Live head of a 12 kV breaker pole: it joins a busbar to a moving contact stem and carries the crank that drives it. 1,250 A, still indoor air. Datum: stem axis, lower face; (back, up) in mm.
- Busbar at −110: four M12 on a 44.45 square, centre 62 up. Inside, a 68 wide copper palm is clamped opposite. One M10 in the middle, its head sunk in the wall, holds the palm and its nut plate while the four are out.
- Insulating post at +84: one M16, 42 up.
- Two stays below: M12 at −80, 26.5 either side.
- A 34 mm guide bush reaches 8 up round the stem.
- Crank pivot: 16 mm pin across at (44, 90). The crank is 29 wide and loads it with 3.0 kN.
- Stem clamp, 68 wide, from −28 to 33 and 30–60 up, rises 11. Its screw at (23, 45) is tightened from the side.
- Guide plate on top at 116: four M5, 46 either side, at −25 and 5.
- Side pull 600 N.
- 1,500 a year.

So many faces round a hollow suit a casting. A356 conducts well, and sand moulds with cores fit 1,500 a year without a die. The box is 102 mm wide, 194 deep and 116 high.

The front wall is 20 mm thick at the terminal. Busbar and palm are clamped on either side of it, so the current only has to cross that thickness. The floor is 20 mm thick at its boss, the back wall 15 at its pad and the side walls 10. Pads 3 mm proud inside limit the milling to small areas. At the pivot they make each side 13 mm thick: 3,000 / (2 x 16 x 13) = 7 MPa under the pin. An M5 hole from above in each wall takes a screw that locks it.

Windows in both sides let air through and give access to the clamp's screw. The 38 mm floor hole leaves 2 mm round the bush.

The model, in CadQuery:

```python
"""Upper bracket."""

import cadquery as cq

SIDES = (-1, 1)
PITCH = {3: 0.5, 4: 0.7, 5: 0.8, 6: 1, 8: 1.25, 10: 1.5, 12: 1.75, 16: 2}
TAP_DRILL = {3: 2.5, 4: 3.3, 5: 4.2, 6: 5, 8: 6.8, 10: 8.5, 12: 10.2, 16: 14}
CLEAR = {3: 3.4, 4: 4.5, 5: 5.5, 6: 6.6, 8: 9, 10: 11, 12: 13.5, 16: 17.5}  # ISO 273
STEM_Y, CONTACT_Z = -222, 440
STAY_LENGTH = 250
STAY_X = 26.5
STAY_Y = -80
SEAT_Z = STAY_LENGTH / 2
UPPER_Z = CONTACT_Z + SEAT_Z
BRACKET_W, BRACKET_H, BRACKET_FRONT, BRACKET_BACK, BRACKET_CORNER = 102, 116, -110, 84, (20, 14)
FRONT_WALL, SIDE_WALL, BACK_WALL, FLOOR = 20, 10, 15, 20
BRACKET_WINDOWS = ([(-87, 22, 3), (-25, 22, 4), (19, 96, 4), (-87, 96, 3)], [(-3, 22, 3), (68, 22, 3), (68, 70, 3), (26, 70, 4)])
RECESS_Y, RECESS_DEPTH, SEAT_PAD_D, BRACKET_EDGE = (-58, 74), 5, 68, 1.5
POCKET_X, POCKET_Y = BRACKET_W / 2 - SIDE_WALL, (BRACKET_FRONT + FRONT_WALL, BRACKET_BACK - BACK_WALL)
PAD_RISE, PAD_ROOT, WALL_PADS, STEM_BOSS_D = 3, 2.5, ((62, 27), (40, 23)), 44  # machined pads in the pocket: width and foot at each wall
PIVOT_PAD_X, PIVOT_PAD = POCKET_X - PAD_RISE, (26, 77)  # milled either side of the bell crank, from the stem's axis: width and foot
TERMINAL_H, TERMINAL_PITCH, TERMINAL_HOLE = 62, 44.45, 14.25  # NEMA four-hole pad; the nearest drill to 9/16 inch
TERMINAL_HOLES = [(u * TERMINAL_PITCH / 2, v * TERMINAL_PITCH / 2) for u in SIDES for v in SIDES]
STAY_SEAT_H = 15
STAY_SEAT_D = 19
CENTRE_BORE_D, CENTRE_BORE_DEPTH = 17.5, 14
POST_H = 42
TOP_SCREW_Y = (-25, 5)
WALL_X = (BRACKET_W - SIDE_WALL) / 2
TOP_Z = UPPER_Z + BRACKET_H
GUIDE_D = 34
GUIDE_HOLE = GUIDE_D + 4  # so that a bracket out of line with the stem does not press on the guide bush
PIVOT = (-178, 655)
PIVOT_D = 16
STEM_ARM = PIVOT[0] - STEM_Y


def outline(corners):
    """A polygon; a third number rounds that corner."""
    points = [corner[:2] for corner in corners]
    sketch = cq.Sketch().polygon(points + points[:1])
    for x, y, radius in (corner for corner in corners if len(corner) == 3):
        sketch = sketch.vertices(cq.selectors.NearestToPointSelector((x, y, 0))).fillet(radius).reset()
    return sketch


def wall_pad(width, foot, face, way):
    """A pad whose machined face lies at y = face, on a wall that stands that way from it."""
    wall = face + way * PAD_RISE
    side = [(width / 2, face), (width / 2, wall, PAD_ROOT), (width / 2 + 3, wall), (width / 2 + 3, wall + way)]
    section = outline(side + [(-x, *rest) for x, *rest in reversed(side)])
    return cq.Workplane("XY", origin=(0, 0, foot)).placeSketch(section).extrude(BRACKET_H)


def bracket_pocket():
    """The cored room, round the pads for the link's palm, the post's bolt, the crank's sleeves and the guide bush's hole."""
    floor, (front, back) = FLOOR - PAD_RISE, POCKET_Y
    pads = [wall_pad(*sizes, face, way) for sizes, face, way in zip(WALL_PADS, POCKET_Y, SIDES)]
    pads += [
        wall_pad(*PIVOT_PAD, PIVOT_PAD_X, 1).rotate((0, 0, 0), (0, 0, 1), side * 90).translate((0, STEM_ARM, 0))
        for side in SIDES
    ]
    pocket = (
        cq.Workplane("XY", origin=(0, (front + back) / 2, floor))
        .rect(2 * POCKET_X, back - front + 2 * PAD_RISE)
        .extrude(BRACKET_H)
        .edges("|Z")
        .fillet(5)
        .faces("<Z")
        .edges()
        .fillet(4)
    )
    for pad in pads:
        pocket = pocket.cut(pad)
    r = STEM_BOSS_D / 2
    boss = (
        cq.Workplane("XZ")
        .placeSketch(outline([(0, 0), (r + 3, 0), (r + 3, floor), (r, floor, PAD_ROOT), (r, FLOOR), (0, FLOOR)]))
        .revolve(360, (0, 0, 0), (0, 1, 0))
    )
    return pocket.cut(boss)


def bracket_recess():
    """The cored room under the floor, round the pad that the guide bush's hole goes through."""
    front, back = RECESS_Y
    seat_pad = cq.Workplane("XY", origin=(0, 0, -2 * RECESS_DEPTH)).circle(SEAT_PAD_D / 2).extrude(4 * RECESS_DEPTH)
    return (
        cq.Workplane("XY", origin=(0, (front + back) / 2, -RECESS_DEPTH))
        .rect(2 * POCKET_X, back - front)
        .extrude(2 * RECESS_DEPTH)
        .edges("|Z")
        .fillet(8)
        .cut(seat_pad)
        .faces(">Z")
        .edges()
        .fillet(3)
    )


def bracket_casting():
    """One casting serves above and below; terminal, post and seat faces are machined, tinned and left unpainted."""
    side_view = [(BRACKET_FRONT, 0), (BRACKET_BACK, 0), (BRACKET_BACK, BRACKET_H - BRACKET_CORNER[1]), (BRACKET_BACK - BRACKET_CORNER[0], BRACKET_H), (BRACKET_FRONT, BRACKET_H)]
    side_plane = cq.Workplane("YZ", origin=(-BRACKET_W / 2, 0, 0))
    casting = (
        side_plane.polyline(side_view)
        .close()
        .extrude(BRACKET_W)
        .faces("|X")
        .edges()
        .fillet(BRACKET_EDGE)
        .cut(bracket_pocket())
        .cut(bracket_recess())
    )
    for window in BRACKET_WINDOWS:
        casting = casting.cut(
            cq.Workplane("YZ", origin=(-BRACKET_W / 2, 0, 0)).placeSketch(outline(window)).extrude(BRACKET_W)
        )
    terminal = cq.Workplane("XZ", origin=(0, BRACKET_FRONT, TERMINAL_H))
    return (
        casting.copyWorkplane(terminal)
        .pushPoints(TERMINAL_HOLES)
        .hole(TERMINAL_HOLE, FRONT_WALL)
        .copyWorkplane(terminal)
        .cboreHole(CLEAR[10], CENTRE_BORE_D, CENTRE_BORE_DEPTH, FRONT_WALL)
        .copyWorkplane(cq.Workplane("ZX", origin=(0, BRACKET_BACK, POST_H)))
        .hole(CLEAR[16], BACK_WALL)
        .copyWorkplane(cq.Workplane("XY", origin=(0, 0, FLOOR)))
        .pushPoints([(side * STAY_X, STAY_Y) for side in SIDES])
        .cboreHole(CLEAR[12], STAY_SEAT_D, FLOOR - STAY_SEAT_H, FLOOR)
    )


top = cq.Workplane("XY", origin=(0, 0, BRACKET_H))
bracket = (
    bracket_casting()
    .copyWorkplane(cq.Workplane("XY", origin=(0, 0, FLOOR)))
    .hole(GUIDE_HOLE, FLOOR)
    .copyWorkplane(cq.Workplane("YZ", origin=(BRACKET_W / 2, STEM_ARM, PIVOT[1] - UPPER_Z)))
    .hole(PIVOT_D, BRACKET_W)
    .copyWorkplane(top)
    .pushPoints([(side * WALL_X, STEM_ARM) for side in SIDES])
    .hole(5, TOP_Z - PIVOT[1])
    # blind threads, drilled three pitches deeper
    .copyWorkplane(top)
    .pushPoints([(side * WALL_X, y) for side in SIDES for y in TOP_SCREW_Y])
    .cboreHole(TAP_DRILL[5], 5, 12, 12 + 3 * PITCH[5])
)

result = bracket
```
